- Long edge beam of a hand trolley's welded frame; it also shields the edge of the deck board.
- Datum: middle of the length, outer face, underside.
- Ends: meet upright round steel posts, 34.925 mm diameter, with axes at ±582.54 mm and 17.46 mm in from the outer face. The outer face runs flush with the posts.
- Inner side: three cross members, 38.1 mm high, butt against it at 0 and ±412.7 mm, 25.4 mm in from the outer face. Undersides are level.
- Deck board: top at 50.1 mm. The rail must cover its edge and stand no more than 2 mm above it.
- Below: castor plates overlap the underside from 415 mm outwards at each end.
- Load: 5.52 kN spread over 1,200 mm at the overload, supported at ±500 mm. At one end the support can move out to 560 mm.
- Indoors, washed down; must not hold water.
- 3,000 a year.

The load gives 4.6 N/mm, and so 575 - 23 = 552 Nm at mid-length. I use stock S355 box tube on edge, 50.8 x 25.4 x 1.9 mm. Its modulus is about 3,420 mm³, so the stress is 161 MPa, or about 185 MPa with one support at 560 mm, against a yield of 355 MPa. The 50.8 mm height also covers the board's edge and stands 0.7 mm above it.

The tube is sawn square to 1,153 mm, and each end is then coped to the post's diameter. The cope is offset 4.76 mm from the tube's centreline, which brings the outer face flush with the post. The ends stop 6 mm short of the post axes, so the cope's outer tip stays blunt enough to weld.

Two 5 mm holes in the underside, at ±380 mm, vent and drain the tube. They lie clear of the castor plates and their weld beads.

CAD program (FreeCAD, mm):

```python
"""Side rail. Origin: middle of the length and of the tube's section, 12.7 in from the outer face (at -y) and 25.4 above the underside."""

import FreeCAD as App
import Part
from FreeCAD import Vector

LENGTH = 1200
RAIL_W, RAIL_H, RAIL_WALL = 25.4, 50.8, 1.9  # 2 x 1 inch box tube
TUBE_EDGE_R = 3
VENT_D = 5
VENT_X = 380
SOCKET_D = 34.925
RAIL_SETBACK = 6  # the cope's outer tip ends 1 thick on the socket, and the weld fills the step
SOCKET_X = (LENGTH - SOCKET_D) / 2
COPE_OFFSET = (SOCKET_D - RAIL_W) / 2  # puts each rail's outer face flush with the socket


def rounded_bar(length, width, height, radius):
    """Centred bar along x, with its long edges rounded."""
    bar = Part.makeBox(length, width, height, Vector(-length / 2, -width / 2, -height / 2))
    long_edges = [e for e in bar.Edges if abs(e.tangentAt(e.FirstParameter).x) > 0.99]
    return bar.makeFillet(radius, long_edges)


def box_tube(width, height, wall, length, vent_at):
    """Box tube along x, with a vent in its underside toward each end."""
    bore = rounded_bar(length, width - 2 * wall, height - 2 * wall, TUBE_EDGE_R - wall)
    vents = [
        Part.makeCylinder(VENT_D / 2, 2 * wall, Vector(x, 0, -height / 2))
        for x in (-vent_at, vent_at)
    ]
    return rounded_bar(length, width, height, TUBE_EDGE_R).cut(bore).cut(vents)


socket_at = SOCKET_X
vent_at = VENT_X

sockets = [
    Part.makeCylinder(SOCKET_D / 2, 2 * RAIL_H, Vector(x, COPE_OFFSET, -RAIL_H))
    for x in (-socket_at, socket_at)
]

result = box_tube(RAIL_W, RAIL_H, RAIL_WALL, 2 * (socket_at - RAIL_SETBACK), vent_at).cut(sockets)
result = result.removeSplitter()
Part.show(result)
```
